Housing for a barrier's worm drive, hung inside a cabinet wall. Datum: crank axis at the wall; x right, y up, z away from the wall.

- Four M10 studs: x -73.5 and 106.5 at y 0; x -14 and 114 at y 220. The wall has a 64 mm hole round the main shaft.
- Main shaft at (50, 220): two 6207 bearings, 106 mm over both.
- Crank shaft at (0, 0): NJ 205 at z 14 to 29. Its front bearing sits in a cover that closes the case at z 88.
- Cover: six M6 screws at (-42, ±44), (21, ±61) and (81, ±52). Two 10 mm pins at (-30.8, ±52.5) pass through it into the case; they locate it and carry the buffers that stop the crank.
- Wheel: 93 mm across, 20 wide, middle at z 54.
- Upright worm at x 56, z 54: 6005 below, 6201 above, a seal at each. An 80 mm handwheel turns above y 76.
- Gearmotor from below, flange at y -74: 50 mm spigot, four M5 on a 70 mm circle.
- A link forces the two shafts apart with 3.3 kN. It acts at z 157.5, in front of the case.
- Holds oil.
- 1,000 a year.

Three shafts must stay in line while 3.3 kN forces two of them apart, so I make the case in one piece, sand cast in iron. It is a tub for the wheel and a tube for the main shaft, joined by a beam 22 mm wide and 42 mm high. The beam takes the link's thrust and runs at a slant past the handwheel. The thrust acts 136.5 mm in front of the beam's middle, so it also bends the beam: 3.3 kN x 136.5 mm = 450 Nm, which is 70 MPa in a section of 22 x 42 mm, and the pull adds 4 MPa. Grey iron EN-GJL-250 has about three times that strength, which leaves room for the sideways bending that the slant brings. Lugs 12 mm thick carry the studs.

Seats that belong together are bored from one side:
- The main bearings share a 72 mm bore, open at the back and relieved in the middle. The wall's 64 mm hole keeps them in.
- The worm's bores get smaller from the motor face upward, so it goes in from below.
- The rear crank bearing sits in a blind seat, so no oil can leak toward the wall.

Walls have 1 to 1.5 degrees of draft. The back, the front and the motor face carry 2.5 mm of stock, and machining needs only those three directions.

CAD program (CadQuery, mm):

```python
"""Gearcase."""

import math

import cadquery as cq

CRANK_R = 50
LINK_L = 220
OVER_CENTRE = 3  # the crank parks on its buffers this far past each dead centre, so the linkage locks the boom
MAIN = (CRANK_R, LINK_L)
CENTRES = 56
CASE_DEEP = 88
MESH_Z = 54
FLOOR_T = 12
STOCK = 2.5
TUB, TUB_X, CAVITY_R, MOTOR_FACE, BOSS_D = (146, 140), 16.5, 50, -74, 70
MAIN_D, MAIN_DEEP, MAIN_SEAT, MAIN_EXIT, MAIN_RELIEF = 89, 112, 106, 64, 75
BEAM, BEAM_W, BEAM_H, LUG_W = [(-26, 50), (22, 210)], 22, 42, 44  # the beam passes beside the handwheel and takes the link's thrust
B6207, NJ205, B6005, B6201 = (35, 72, 17), (25, 52, 15), (25, 47, 12), (12, 32, 10)  # bearings: bore, outside, width
SEAT_6207, SEAT_205, SEAT_6005 = (size[1] + 0.02 for size in (B6207, NJ205, B6005))
SEAT_6201 = B6201[1] - 0.02
END_FLOAT = 0.2  # of each shaft between its bearing seats
WORM_SEAL = (30, 40, 7)
TIP_SEAL = (10, 22, 7)
SPIGOT_DEEP = 3
TOP_SEAT = 55
WORM_FOOT = MOTOR_FACE + SPIGOT_DEEP
WORM_SEAL_AT = WORM_FOOT + B6005[2] + 1
REAR_SEAT = 14
LUGS = [((TUB_X, 0), 180), (MAIN, 128)]  # middle and stud pitch of each pair
CASE_STUDS = [(x + s * pitch / 2, y) for (x, y), pitch in LUGS for s in (-1, 1)]
STUD_HOLE = 11
LID_SCREWS = [(x, s * y) for x, y in ((-42, 44), (21, 61), (81, 52)) for s in (-1, 1)]
MOTOR_SCREWS = (35, 45, 360, 4)  # 60 mm gearhead flange, PCD 70
LID_TAP = (6, 5, 14, 17)
MOTOR_TAP = (5, 4.2, 12, 15)
MOTOR_SPIGOT = 50
WORM_PASS = 36
STOP_DEEP = 14
WORM_BORES = [(MOTOR_SPIGOT, SPIGOT_DEEP), (SEAT_6005, SPIGOT_DEEP + B6005[2]), (WORM_SEAL[1], WORM_SEAL_AT + WORM_SEAL[2] - MOTOR_FACE),
              (WORM_PASS, 40), (SEAT_6201, TOP_SEAT + END_FLOAT - MOTOR_FACE), (TIP_SEAL[1], 148)]
LEVER_W = 36
STOP_D = 10
BUFFER_D = 20
STOP_Y = 54
STOP_X, TURN = -(LEVER_W + BUFFER_D) / 2, math.radians(OVER_CENTRE)
STOP = (STOP_X * math.cos(TURN) - STOP_Y * math.sin(TURN), STOP_X * math.sin(TURN) + STOP_Y * math.cos(TURN))
STOPS = [(STOP[0], s * STOP[1]) for s in (1, -1)]
MAIN_CORE = [(MAIN_EXIT, -STOCK), (MAIN_EXIT, B6207[2]), (MAIN_RELIEF, B6207[2] + 6), (MAIN_RELIEF, MAIN_SEAT - B6207[2] - 6),
             (MAIN_EXIT, MAIN_SEAT - B6207[2]), (MAIN_EXIT, MAIN_DEEP)]


def turned(steps):
    """A round piece along z, from (diameter, z) corners that begin and end on its end faces."""
    points = [(0, steps[0][1]), *[(d / 2, z) for d, z in steps], (0, steps[-1][1])]
    return cq.Workplane("XZ").polyline(points).close().revolve(360, (0, 0), (0, 1))


def tapped(thread, drill, thread_deep, drill_deep):
    """The room of a blind tapped hole, down from z = 0."""
    return turned([(drill, -drill_deep), (drill, -thread_deep), (thread, -thread_deep), (thread, 0)]).val()


def tub_outline():
    return (
        cq.Sketch()
        .push([(TUB_X, 0)])
        .rect(*TUB)
        .reset()
        .vertices("<X")
        .fillet(45)
        .reset()
        .vertices(">X")
        .fillet(8)
        .reset()
    )


def cast_gearcase():
    """The iron as it leaves the sand, with stock on back, front and motor pad, but without the main tube's cored hole, which is cut below."""
    tall = CASE_DEEP + 2 * STOCK
    (x0, y0), (x1, y1) = BEAM
    beam_l = math.hypot(x1 - x0, y1 - y0)
    beam_angle = math.degrees(math.atan2(y1 - y0, x1 - x0))
    # the tub and its motor pad are one outline, drafted together
    outline = (
        tub_outline()
        .push([(CENTRES - 3, MOTOR_FACE - STOCK - 1.5 + 10)])
        .rect(70, 20)
        .reset()
        .clean()
    )
    body = (
        cq.Workplane("XY", origin=(0, 0, -STOCK))
        .placeSketch(outline)
        .extrude(tall, taper=1)
        .moveTo(*MAIN)
        .circle(MAIN_D / 2)
        .extrude(MAIN_DEEP + STOCK, taper=1)
        .moveTo((x0 + x1) / 2, (y0 + y1) / 2)
        .slot2D(beam_l + BEAM_W, BEAM_W, beam_angle)
        .extrude(BEAM_H + STOCK, taper=1)
    )
    for middle, pitch in LUGS:
        body = body.moveTo(*middle).slot2D(pitch + LUG_W, LUG_W).extrude(FLOOR_T + STOCK, taper=1)
    # where the tub's end walls stand on its lugs
    body = body.edges(
        cq.selectors.BoxSelector(
            (TUB_X - TUB[0] / 2 - 1, -1, FLOOR_T - 0.1), (TUB_X + TUB[0] / 2 + 1, 1, FLOOR_T + 0.1)
        )
    ).fillet(3)

    cavity = (
        cq.Sketch()
        .circle(CAVITY_R)
        .push([((CENTRES + 20) / 2, 0)])
        .rect(CENTRES + 20, 84)
        .reset()
        .clean()
        .vertices()
        .fillet(8)
        .reset()
    )
    body = body.cut(
        cq.Workplane("XY", origin=(0, 0, CASE_DEEP + STOCK))
        .placeSketch(cavity)
        .extrude(FLOOR_T - CASE_DEEP - STOCK, taper=1.5)
    )
    boss_top = REAR_SEAT + NJ205[2]
    boss = (
        cq.Workplane("XZ")
        .polyline([(22, FLOOR_T), (BOSS_D / 2, FLOOR_T), (BOSS_D / 2 - 1, boss_top), (23, boss_top)])
        .close()
        .revolve(360, (0, 0), (0, 1))
    )
    # all round the cavity floor and the boss
    return (
        body.union(boss)
        .edges(
            cq.selectors.BoxSelector(
                (-CAVITY_R, -CAVITY_R, FLOOR_T - 0.1), (CENTRES + 20, CAVITY_R, FLOOR_T + 0.1)
            )
        )
        .fillet(3)
    )


motor_pad = cq.Workplane("XZ", origin=(CENTRES, MOTOR_FACE, MESH_Z))
floor = cq.Workplane("XY", origin=(0, 0, FLOOR_T))
lid_face = cq.Workplane("XY", origin=(0, 0, CASE_DEEP))

# machine the back, the motor pad and the lid face
part = (
    cast_gearcase()
    .intersect(cq.Workplane("XY", origin=(0, MOTOR_FACE, 0)).box(400, 400, 200, centered=(True, False, False)))
    .cut(cq.Workplane("XY", origin=(TUB_X, 0, CASE_DEEP)).box(LINK_L, LINK_L, STOCK, centered=(True, True, False)))
)

# bearing seats of the main shaft and the worm wheel's shaft
part = (
    part.cut(turned(MAIN_CORE).translate((*MAIN, 0)))
    .cut(cq.Workplane("XY", origin=(*MAIN, 0)).circle(SEAT_6207 / 2).extrude(MAIN_SEAT + END_FLOAT))
    .cut(cq.Workplane("XY", origin=(0, 0, REAR_SEAT)).circle(SEAT_205 / 2).extrude(CASE_DEEP))
)

# studs, lid screws and stops
part = part.copyWorkplane(floor).pushPoints(CASE_STUDS).hole(STUD_HOLE)
part = part.copyWorkplane(lid_face).pushPoints(LID_SCREWS).cutEach(lambda loc: tapped(*LID_TAP).moved(loc), True)
part = part.copyWorkplane(lid_face).pushPoints(STOPS).hole(STOP_D, STOP_DEEP)
part = part.copyWorkplane(lid_face).pushPoints(STOPS).hole(STOP_D - 0.2, STOP_DEEP + 1)

# worm bores and motor screws
for d, deep in WORM_BORES:
    part = part.copyWorkplane(motor_pad).pushPoints([(0, 0)]).hole(d, deep)
part = part.copyWorkplane(motor_pad).polarArray(*MOTOR_SCREWS).cutEach(lambda loc: tapped(*MOTOR_TAP).moved(loc), True)

result = part
```
